- What it does: gives an idler gear a replaceable surface to run on, and keeps the gear on its stud
- Where: in the brush drive of a pool robot, under water, with sand and no grease
- Stud (its outer end is the datum): 10.4 mm across there, 10.7 at 12.6 mm down, cored for one 4.2 screw
- Support webs round the stud: tops 12.9 mm down
- Gear: acetal; bore 14.0 mm at the outer face, narrowing by 0.6 degrees a side; hub from 0.3 to 12.3 mm down
- Side load: 425 N when the brush jams; the gear turns at 89 rpm
- Quantity: 20,000 a year

The stud belongs to a large part, so wear should happen on something small. This sleeve stands still on the stud while the gear turns round it. It is moulded in unfilled PBT, which runs well against acetal without grease. Acetal also runs wet and moulds to size. But the gear is acetal too, and acetal wears badly on acetal, so an acetal sleeve would not spare the gear. PBT hardly swells in water, so the play stays, and a pool is too cool to break it down.

The outside is 13.7 mm at the outer end and tapers with the gear's bore, so the play stays near 0.3 mm and sand can pass. The bore opens from 10.6 to 11 mm to follow the stud's taper. That leaves a wall of 1.2 to 1.5 mm, fully backed by the stud. In a jam the pressure is only 425 / (13.5 x 12) = 2.6 MPa.

A flange 19 mm across and 2.2 mm thick keeps the gear on. The screw clamps it to the stud's end, not to the gear, so tightening cannot stop the gear turning. The sleeve is 12.6 mm long and ends 0.3 mm above the webs, which makes sure the flange seats first.

CAD program (CadQuery, mm):

```python
"""Idler bushing, of unfilled PBT because the gear on it is acetal. z points outward along the stud, whose outer end (the datum) lies at z = 172.3."""

import cadquery as cq
from math import radians, tan

DEEP_DRAFT = 0.6
PLAY = 0.3  # running and sliding fits, wide enough to shed sand
SLIP = 0.2  # pieces that are pushed together by hand
CLEAR = {2.9: 3.5, 3.5: 4.1, 4.2: 4.8}
GEAR_Y = (162, 172)
IDLER_STUD = 10.4
IDLER_HUB_Y = 160


def lean(length, draft=DEEP_DRAFT):
    return length * tan(radians(draft))


low, top, bore = IDLER_HUB_Y - PLAY, GEAR_Y[1] + PLAY, (IDLER_STUD + SLIP) / 2
bushing = (
    cq.Workplane("XZ")
    .polyline([
        (bore + 0.2, low),
        (6.4, low),
        (7 - PLAY / 2 - lean(12), low + 0.6),
        (7 - PLAY / 2, top),
        (9.5, top),
        (9.5, top + 2.2),
        (CLEAR[4.2] / 2, top + 2.2),
        (CLEAR[4.2] / 2, top),
        (bore, top),
    ])
    .close()
    .revolve(360, (0, 0, 0), (0, 1, 0))
)

result = bushing
```
